Each of a helicopter's two one-litre petrol tanks is held against a flat side plate by two of these, so 120 are needed a year; a full tank weighs about 1 kg and shakes with the engine. The tank is 48 mm thick and 106 mm high with 12 mm corner radii, stands on rubber pads 4 mm off the plate, and gets a layer of rubber tape that is 1 mm thick when squeezed. Measured from the tank's middle height, the plate has M4 nuts 64 mm above and below.

A hat-shaped strip does the job: it goes over the tank and stands on the plate with two feet. 5052 sheet bends well without cracking, and laser cutting and folding suit 120 a year without special dies.

The inside follows the tank and its tape: 106 + 2 = 108 mm between the legs, and 4 + 48 + 1 = 53 mm from the plate to the crown. The shoulders are rolled to 13 mm inside, which is the tank's corner plus the tape, so the strap presses evenly and doesn't cut into the plastic.

The strip is 1 mm thick and 16 mm wide. Even at five times gravity, two straps share only about 50 N. The feet are folded with a 1.5 mm inside radius. Their 4.5 mm holes lie 64 mm from the middle, so the head of an M4 screw sits flat, more than 3 mm clear of the bend. The feet end 7 mm beyond the holes' centres.

The model, in CadQuery:

```python
"""Tank strap. A hat whose feet lie on the side plate, z = 0; X points up the plate, from the tank's middle height."""

import cadquery as cq

SIDES = (1, -1)  # upper foot, lower foot
CLEAR = {3: 3.4, 4: 4.5, 5: 5.5, 6: 6.6, 8: 9, 10: 11}
TANK = (48, 224, 106)
TANK_R = 12
PAD_T = 4
STRAP_W = 16
STRAP_T = 1
STRAP_EAR = 9
LINER_T = 1
STRAP_HALF, STRAP_RISE, STRAP_R = TANK[2] / 2 + LINER_T, PAD_T + TANK[0] + LINER_T, TANK_R + LINER_T
STRAP_HOLE = STRAP_HALF + STRAP_T + STRAP_EAR

STRAP_END, STRAP_BEND = STRAP_HOLE + 7, 1.5

x = STRAP_HALF + STRAP_T
strap = (
    cq.Workplane("XZ")
    .moveTo(0, STRAP_RISE)
    .lineTo(STRAP_HALF - STRAP_R, STRAP_RISE)
    .tangentArcPoint((STRAP_HALF, STRAP_RISE - STRAP_R), relative=False)
    .lineTo(STRAP_HALF, STRAP_T + STRAP_BEND)
    .tangentArcPoint((x + STRAP_BEND, 0), relative=False)
    .lineTo(STRAP_END, 0)
    .lineTo(STRAP_END, STRAP_T)
    .lineTo(x + STRAP_BEND, STRAP_T)
    .tangentArcPoint((x, STRAP_T + STRAP_BEND), relative=False)
    .lineTo(x, STRAP_RISE - STRAP_R)
    .tangentArcPoint((STRAP_HALF - STRAP_R, STRAP_RISE + STRAP_T), relative=False)
    .lineTo(0, STRAP_RISE + STRAP_T)
    .mirrorY()
    .extrude(STRAP_W / 2, both=True)
)
holes = (
    cq.Workplane("XY")
    .pushPoints([(s * STRAP_HOLE, 0) for s in SIDES])
    .circle(CLEAR[4] / 2)
    .extrude(STRAP_T)
)

result = strap.cut(holes)
```
